Design the body of a linear stage; 600 a year. Measure x from the stage's motor end, y from mid-plane, z from the underside.

- End plates meet it at x 10 and 730: M5 at y ±50, z 6 and y ±64, z 32.
- Rails, 15 mm wide: y ±42, underside z 21, M4 from x 161 to 701 at 60 pitch. The far rail is adjusted to the near one (-y).
- Motor, 60 mm square: axis z 38, x 13 to 113.
- Bearing housing: feet at z 21, M5 at x 106 and 127, 4 mm pins at x 116.5, all y ±44.5. The pin holes are reamed together with the housing's, once the screw runs true. Between the feet its body, 60 mm wide, reaches down to z 8 from x 113 to 135.
- Screw support: foot 59.4 wide at z 9, M5 at x 723.5, y ±24.5.
- Bed: M6 screws at x 200 to 700, pitch 100, y ±20, and x 90, y ±42; 6 mm pins at x 240 and 640.
- Sensors (y 57, z 12.5) and lead clamps (far side, z 6.8): M3, adjustable lengthwise.
- Grommets for a 20 mm hole in a 3 mm panel: far side, x 59, 90, 120, z 38.
- Earth screw, M4, with a toothed washer that bites through the anodising: far side, x 31, z 32.
- Carriage wings pass at z 59, its sides at y ±65.5 from z 41.5 up, its guide blocks out to y ±59 from z 25.5 up.

Thrust peaks at 2,080 N.

A long body with one section suits an extrusion, and 600 a year pays for the die. I choose 6063-T6, sawn and milled to 720 mm, then anodised.

The floor is 10 mm thick. The 3 mm walls rise to z 58, 1 mm under the wings. They are too thin for the upper M5 end threads, so each has an inner rib, cut away behind the grommets.

The underside is milled first, and the seats and pockets are cut from it. Both rail seats are finished in one clamping. The near rail lies against a 3.5 mm high shoulder; the far seat is 0.5 mm wider, leaving room to adjust its rail.

A pocket down to z 7 leaves 1 mm under the motor and the housing's body. Another at z 9 takes the screw support. Sensors and lead clamps hold in T-slots along the trough and the outer wall, so they can be shifted without new holes. Counterbores 3 mm deep partly sink the bed screws' heads.

The model, in CadQuery:

```python
"""Base."""

import cadquery as cq

LENGTH = 740
WIDTH = 140
PLATE_T = 10
AXIS_Z = 38  # screw and motor axis
DIE_R = 0.4  # least corner radius of the extrusions
PITCH = {3: 0.5, 4: 0.7, 5: 0.8, 6: 1}
CLEAR = {3: 3.4, 4: 4.5, 5: 5.5, 6: 6.6}
CBORE = {4: 7.5, 5: 9.5, 6: 11}
DOWEL_D = 4
DOWEL_PRESS = 3.98
DOWEL_MOUTH = 4.6
RAIL_Y = 42
RAIL_W = 15
RAIL_L = 590
RAIL_X = LENGTH - PLATE_T - 4 - RAIL_L / 2
RAIL_PITCH = 60
RAIL_HOLES = 10
RAIL_TAP = 10.5
SEAT_Z = 21
ADJUST = 0.5  # room on the side that is dialled in to the reference side
SKIM, UNDER_SKIM = 0.5, 1  # stock on the extrusions' seats, and on the base's mounting face
BASE_X0, BASE_X1 = PLATE_T, LENGTH - PLATE_T
WALL_H = 58
WALL_T = 3
WALL_Y = WIDTH / 2 - WALL_T
FLOOR_T = 10
LEDGE_Y0, LEDGE_Y1 = 31.5, RAIL_Y + RAIL_W / 2
SHOULDER_Y, SHOULDER_H = RAIL_Y - RAIL_W / 2, 3.5
TROUGH_Z = 12.5
SLOT_Z, SLOT_OPEN = 6.8, 3.6
SLOT_LIP, SLOT_W, SLOT_DEEP = 1.8, 6, 2.8  # T-slots for DIN 562 M3 square nuts
RIB_Y, RIB_H = 60, 10  # rib on each wall for the upper end plate screws
PORTS = [(50, 6), (64, 32)]  # y, z of the end plate screws
PORT_TAP = 13
BAY_W, BAY_Z, BAY_X1 = 62, 7, 145  # pocket under motor and housing
POCKET_R = 8.5
MOUNT_X, MOUNT_PITCH, MOUNT_PAIRS, MOUNT_Y = 200, 100, 6, 20  # M6 mounting holes in the floor
LEDGE_MOUNT_X = 90  # one more pair on the ledges beside the motor
MOUNT_SINK = 3  # their counterbores
PIN_D, PIN_MOUTH, PIN_X = 6, 6.6, (240, 640)  # H7 holes in the underside for the machine's locating pins
PANEL_X0, PANEL_X1 = 38, 142  # the rib is cut away behind the grommets
EARTH_X = 31  # M4 through the far wall's rib
HOUSING_X0 = 100
FOOT_Y = 44.5
FOOT_X1 = 135
FOOT_SCREW_X = (HOUSING_X0 + 6, FOOT_X1 - 8)
DOWEL_X = sum(FOOT_SCREW_X) / 2
FOOT_TAP, DOWEL_DEEP = 11.5, 7.5
IDLE_X0, IDLE_T = 718, 11  # the foot
IDLE_W = 60
IDLE_Z0, IDLE_POCKET_X = 9, 708
IDLE_SCREW_Y = 24.5
SENSOR_Y = 57
GROMMET_HOLE = 20
GROMMET_Z = AXIS_Z
GROMMET_X = {"Encoder": 59, "Power": 90, "Sensor": 120}
EARTH_Z = PORTS[1][1]
SIDES = (-1, 1)  # -1 is the reference side
RAIL_SCREW_X = [RAIL_X + RAIL_PITCH * (k - (RAIL_HOLES - 1) / 2) for k in range(RAIL_HOLES)]
LEDGE_MOUNT_XY = [(LEDGE_MOUNT_X, s * RAIL_Y) for s in SIDES]
MOUNT_XY = [(MOUNT_X + MOUNT_PITCH * k, s * MOUNT_Y) for k in range(MOUNT_PAIRS) for s in SIDES]
FOOT_XY = [(x, s * FOOT_Y) for x in FOOT_SCREW_X for s in SIDES]
DOWEL_XY = [(DOWEL_X, s * FOOT_Y) for s in SIDES]
IDLE_XY = [(IDLE_X0 + IDLE_T / 2, s * IDLE_SCREW_Y) for s in SIDES]
PORT_YZ = [(s * y, z) for y, z in PORTS for s in SIDES]


def drill_depth(d, deep):
    """Depth of the tap drill's full diameter under a blind thread."""
    return deep + 2 * PITCH[d]


def tapped(d, deep):
    """Sizes for cboreHole of a blind metric thread with its tap drill's hole."""
    return d - PITCH[d], d, deep, drill_depth(d, deep)


def countersunk(d, mouth):
    """A 90 degree lead-in at the mouth of a hole."""
    return cq.Solid.makeCone(mouth / 2, d / 2, (mouth - d) / 2, cq.Vector(0, 0, 0), cq.Vector(0, 0, -1))


def pocket(length, width, height):
    """Cutter for a pocket with rounded corners, standing on its floor."""
    return cq.Workplane("XY").box(length, width, height, centered=(True, True, False)).edges("|Z").fillet(POCKET_R)


def level(z):
    """Horizontal workplane at a height."""
    return cq.Workplane("XY", origin=(0, 0, z))


def mirrored(half):
    """A whole outline from its half at y > 0."""
    return half + [(-y, z) for y, z in reversed(half)]


def base_section():
    side, lip, floor = WIDTH / 2, SLOT_LIP, SLOT_LIP + SLOT_DEEP
    t_slot = [(0, -SLOT_OPEN / 2), (lip, -SLOT_OPEN / 2), (lip, -SLOT_W / 2), (floor, -SLOT_W / 2),
              (floor, SLOT_W / 2), (lip, SLOT_W / 2), (lip, SLOT_OPEN / 2), (0, SLOT_OPEN / 2)]
    rib_z = PORTS[1][1]
    half = [(side, -UNDER_SKIM), *[(side - deep, SLOT_Z + across) for deep, across in t_slot], (side, WALL_H), (WALL_Y, WALL_H),
            (WALL_Y, rib_z + RIB_H / 2), (RIB_Y, rib_z + RIB_H / 2), (RIB_Y, rib_z - RIB_H / 2), (WALL_Y, rib_z - RIB_H / 2),
            (WALL_Y, TROUGH_Z), *[(SENSOR_Y - across, TROUGH_Z - deep) for deep, across in t_slot], (LEDGE_Y1, TROUGH_Z),
            (LEDGE_Y1, SEAT_Z + SKIM), (SHOULDER_Y + SKIM, SEAT_Z + SKIM), (SHOULDER_Y + SKIM, SEAT_Z + SHOULDER_H),
            (LEDGE_Y0, SEAT_Z + SHOULDER_H), (LEDGE_Y0, FLOOR_T)]
    outline = mirrored(half)
    return cq.Sketch().polygon(outline + outline[:1]).vertices().fillet(DIE_R)


base = cq.Workplane("YZ", origin=(BASE_X0, 0, 0)).placeSketch(base_section()).extrude(BASE_X1 - BASE_X0)

# the mounting face is milled flat, and the seats are cut from it
base = base.cut(
    cq.Workplane("XY")
    .box(LENGTH, 2 * WIDTH, 2 * UNDER_SKIM, centered=(False, True, False))
    .translate((0, 0, -2 * UNDER_SKIM))
)

# rail seats; the shoulders are taken off under the housing's feet and in the motor bay
for x1, y0, y1 in (
    (LENGTH, -LEDGE_Y1 - 1, -SHOULDER_Y),
    (LENGTH, SHOULDER_Y - ADJUST, LEDGE_Y1 + 1),
    (FOOT_X1 + 2, -LEDGE_Y1, LEDGE_Y1),
):
    base = base.cut(
        cq.Workplane("XY").box(x1, y1 - y0, SHOULDER_H, centered=False).translate((0, y0, SEAT_Z))
    )

# pockets for motor and housing, and for the idle support
base = base.cut(pocket(2 * BAY_X1, BAY_W, FLOOR_T + 1 - BAY_Z).translate((0, 0, BAY_Z)))
base = base.cut(
    pocket(2 * (LENGTH - IDLE_POCKET_X), IDLE_W, FLOOR_T - IDLE_Z0).translate((LENGTH, 0, IDLE_Z0))
)

# wall behind the grommets
base = base.cut(
    pocket(PANEL_X1 - PANEL_X0, 3 * POCKET_R, 2 * RIB_H)
    .translate(((PANEL_X0 + PANEL_X1) / 2, WALL_Y - 1.5 * POCKET_R, SEAT_Z + SHOULDER_H))
)

# grommets and earth screw in the far wall; local coordinates are z, x
base = (
    base.copyWorkplane(cq.Workplane("ZX", origin=(0, WIDTH / 2, 0)))
    .pushPoints([(GROMMET_Z, x) for x in GROMMET_X.values()])
    .hole(GROMMET_HOLE, WALL_T + 1)
    .pushPoints([(EARTH_Z, EARTH_X)])
    .hole(4, WIDTH / 2 - RIB_Y)
)

# rails, housing feet and dowels on the seats
base = (
    base.copyWorkplane(level(SEAT_Z))
    .pushPoints([(x, s * RAIL_Y) for x in RAIL_SCREW_X for s in SIDES])
    .cboreHole(*tapped(4, RAIL_TAP))
    .pushPoints(FOOT_XY)
    .cboreHole(*tapped(5, FOOT_TAP))
    .pushPoints(DOWEL_XY)
    .hole(DOWEL_PRESS, DOWEL_DEEP)
    .pushPoints(DOWEL_XY)
    .cutEach(lambda loc: countersunk(DOWEL_D, DOWEL_MOUTH).moved(loc), True)
)

# idle support
base = base.copyWorkplane(level(IDLE_Z0)).pushPoints(IDLE_XY).hole(5, IDLE_Z0)

# mounting holes
for places, top in ((LEDGE_MOUNT_XY, SEAT_Z), (MOUNT_XY, FLOOR_T)):
    base = (
        base.copyWorkplane(level(top))
        .pushPoints(places)
        .cboreHole(CLEAR[6], CBORE[6], MOUNT_SINK, top)
    )

# locating pins, from the underside
base = (
    base.copyWorkplane(cq.Workplane(cq.Plane((0, 0, 0), (1, 0, 0), (0, 0, -1))))
    .pushPoints([(x, 0) for x in PIN_X])
    .cskHole(PIN_D, PIN_MOUTH, 90, FLOOR_T)
)

# end plate screws
for x, out in ((BASE_X0, -1), (BASE_X1, 1)):
    base = (
        base.copyWorkplane(cq.Workplane(cq.Plane((x, 0, 0), (0, out, 0), (out, 0, 0))))
        .pushPoints(PORT_YZ)
        .cboreHole(*tapped(5, PORT_TAP))
    )

result = base
```
